A pool cleaner rolls on two of these, 100,000 a year, each with a free wheel at both ends. Measured from the axle's middle, it is held by one or two forks at ±89 mm, 3.6 mm thick with 8.3 mm seats, and an end without one is stopped by a dial at 66 mm; it passes the body's side walls between 102 and 110 mm, where the openings suit up to 10 mm; and the wheels' 8.3 mm hub bores run from 112.3 to 152.2 mm, each kept on by a cap that an M4 x 12 screw with a 2 mm seat presses on the axle's end. A wheel can hit a wall with 100 N at 142.5 mm, and the whole works unsealed in chlorinated water, where one axle also rolls sideways across a slot.

At a fork's seat a wheel's push bends the axle with 100 × (142.5 − 89) = 5,350 N mm. An 8 mm section has a modulus of 50.3 mm³ and sees 106 MPa, about half the yield of 316 stainless, which also bears the chlorine. At the dial, a 10 mm section sees 78 MPa.

I turn it from 10 mm bright bar, 305 mm long. The 8 mm journals start at 112 mm; their shoulders stop the wheels and leave 0.6 mm of end play. Necks of 8 mm, 4 mm wide, take the forks with 0.2 mm a side and locate the axle lengthwise, so it needs no ring or screw there.

Both ends are alike and both necks are always cut. One axle then serves with one fork or two, and can go in either way round. Each end is tapped M4 for 12 mm in a hole drilled 16 mm deep. The axle is free to turn, so it rolls across the slot.

The part in OpenSCAD (millimetres):

```openscad
// Axle. Along z. It is free to turn, so that the rear one rolls across its slot and does not have to slide.

$fn = 96;

AXLE_D = 10;
JOURNAL_D = 8;
SHOULDER_Y = 112;
AXLE_END = 152.5;
AXLE_EDGE = 0.5;
HUB_THREAD = 4;
HUB_TAPPED = 12;
HUB_DRILL = 3.3;
HUB_DRILLED = 16;
GROOVE_Y = 89;  // the axle turns in its carriers at these necks
GROOVE_W = 4;

r = AXLE_D / 2;
journal = JOURNAL_D / 2;
edge = AXLE_EDGE;
neck = GROOVE_W / 2;
point = HUB_DRILL / 2 / tan(59);
drilled = AXLE_END - HUB_DRILLED;
tapped = AXLE_END - HUB_TAPPED;

half = [
    [0, drilled - point], [HUB_DRILL / 2, drilled], [HUB_DRILL / 2, tapped], [HUB_THREAD / 2, tapped], [HUB_THREAD / 2, AXLE_END],  // tapped hole
    [journal - edge, AXLE_END], [journal, AXLE_END - edge], [journal, SHOULDER_Y], [r, SHOULDER_Y],  // wheel journal
    [r, GROOVE_Y + neck], [journal, GROOVE_Y + neck], [journal, GROOVE_Y - neck], [r, GROOVE_Y - neck],  // neck for the carrier
];

module axle() {
    rotate_extrude()
        polygon(concat(half, [for (i = [len(half) - 1 : -1 : 0]) [half[i][0], -half[i][1]]]));
}

axle();
```
